Each gripping finger of a robot tool hangs on a vertical threaded rod beside a rail. This part carries the rod and lets a fitter set its distance from the rail. Distances are from the rod's axis.

- Rod: M10 x 1, clamped from both sides by nuts 14 mm across flats.
- Rail: 20 mm wide, lying on the part's upper face, with its centre normally at 54 mm. The setting must reach at least 30 mm inward and 8 mm outward. The rail's edges are rounded, so it bears to 8.5 mm from its centre.
- Fixing: two M4 screws from below into one nut in the rail, 10 mm apart along the rail.
- Neighbours stand every 24 mm along the rail.
- The fitter must be able to repeat a setting without measuring tools.
- A crash pushes the rod up with 150 N at any setting, and the part must not stay bent.
- 2,400 a year.

The crash at the outermost setting decides the section. Two 4.5 mm slots, one for each screw, leave 11 mm of a 20 mm width. With the rail's centre at 64 mm, the load acts 55.5 mm from its bearing edge. In 5 mm plate that gives 150 x 55.5 / 43 mm³ = 194 MPa, against a yield of about 240 for 6061-T6. In 4 mm plate it would pass 280.

The slots run from 20 to 64 mm. At 20 mm the rail's edge is 10 mm from the rod, and the nut's corners reach 8.1 mm, so the two just clear. Outside each slot a 2.75 mm web remains, a little over half the thickness, which the laser can cut cleanly.

One laser program cuts the outline, slots and 10.2 mm rod hole, and engraves a scale with a mark every 2 mm between the slots. At 2,400 a year that avoids a second operation. Tumbling breaks the edges.

CAD program (CadQuery, mm):

```python
"""Slotted plate. The rod stands at the origin; the face at z = 0 carries the scale and lies under the rail."""

import cadquery as cq

M4_CLEAR = 4.5
LEAD_IN = 0.3
PLATE_LENGTH, PLATE_WIDTH, PLATE_THICKNESS, PLATE_CORNER = 80, 20, 5, 4
PLATE_NOSE, PLATE_HOLE = 9, 10.2
SLOT_SPACING = 10  # leaves the laser a web of half the thickness outside each slot
SLOT_FROM, SLOT_TO = 20, 64  # centres of the slots' ends, from the rod
TICK_PITCH, TICK_LONG_EVERY, TICK_SHORT, TICK_LONG, TICK_WIDTH, TICK_DEPTH = 2, 5, 1.4, 2.2, 0.2, 0.3


def scale_ticks():
    """Each tick's place along the plate, and how far it reaches in from a slot's edge."""
    return [(SLOT_FROM + k * TICK_PITCH, TICK_SHORT if k % TICK_LONG_EVERY else TICK_LONG) for k in range((SLOT_TO - SLOT_FROM) // TICK_PITCH)]


SLOT_EDGE = (SLOT_SPACING - M4_CLEAR) / 2

plate = (
    cq.Workplane("XY")
    .center(PLATE_LENGTH / 2 - PLATE_NOSE, 0)
    .rect(PLATE_LENGTH, PLATE_WIDTH)
    .extrude(-PLATE_THICKNESS)
    .edges("|Z")
    .fillet(PLATE_CORNER)
    .faces(">Z")
    .edges()
    .chamfer(LEAD_IN)
    .faces(">Z")
    .workplane(origin=(0, 0, 0))
    .pushPoints([((SLOT_FROM + SLOT_TO) / 2, side * SLOT_SPACING / 2) for side in (-1, 1)])
    .slot2D(SLOT_TO - SLOT_FROM + M4_CLEAR, M4_CLEAR)
    .cutThruAll()
    .moveTo(0, 0)
    .hole(PLATE_HOLE)
)

ticks = cq.Workplane("XY")
for x, reach in scale_ticks():
    ticks = ticks.pushPoints([(x, -SLOT_EDGE), (x, SLOT_EDGE)]).rect(TICK_WIDTH, 2 * reach)

result = plate.cut(ticks.extrude(-TICK_DEPTH))
```
